Eight single-core cables, two for each of three phases and neutral, leave an alternator's terminal box through its side wall, each in its own conduit and each carrying 722 A at 50 Hz; a plate on the outside has to close the wall's window and hold the conduit fittings without being heated by the cables' fields. From the middle of the window, which is 260 mm high and 110 mm wide in 2 mm steel, the cables pass 30 mm to either side at heights of ±35 and ±105 mm, and the wall has four 6.6 mm holes at ±147 mm in height and ±40 mm across. The fittings have M40 x 1.5 threads 12 mm long and bodies up to 58 mm across, the place is dry but shakes with the engine, and 150 plates are made a year.

The cables' fields decide the material. Each hole surrounds a single conductor, and a steel plate would close a magnetic ring round it and heat up. I use aluminium 5052. The steel wall itself can stay, because its one window surrounds all four poles, whose currents cancel.

The plate is laser-cut, 320 x 130 mm, and overlaps the window by 30 mm above and below and by 10 mm at the sides. Its eight holes are tapped M40 x 1.5, which saves eight locknuts inside the box. At 6 mm thick it gives each fitting four full threads. Between the two holes of a pole 20 mm of metal remains, and 30 mm between poles.

Four M6 threads at 294 x 80 mm take screws from inside the box, so nothing has to be held outside while they are tightened.

The part in CadQuery (millimetres):

```python
"""Terminal gland plate. Aluminium, so that no steel closes round a single phase.

From the middle of the window x runs up the wall and y across it; z = 0 lies on the wall's outside.
"""

import cadquery as cq

GLAND_D = 40
GLAND_PAIR = 60
LINK_PLATE_T = 6
TERMINAL_RISE = 70

pitch = TERMINAL_RISE

plate = (
    cq.Workplane("XY")
    .box(3 * pitch + 110, GLAND_PAIR + 70, LINK_PLATE_T, centered=(True, True, False))
    .edges("|Z")
    .fillet(8)
    .faces(">Z")
    .workplane(origin=(0, 0, LINK_PLATE_T))
    .rarray(pitch, GLAND_PAIR, 4, 2)
    .hole(GLAND_D)
    .faces(">Z")
    .workplane(origin=(0, 0, LINK_PLATE_T))
    .rarray(3 * pitch + 84, 80, 2, 2)
    .hole(6)
)

result = plate
```
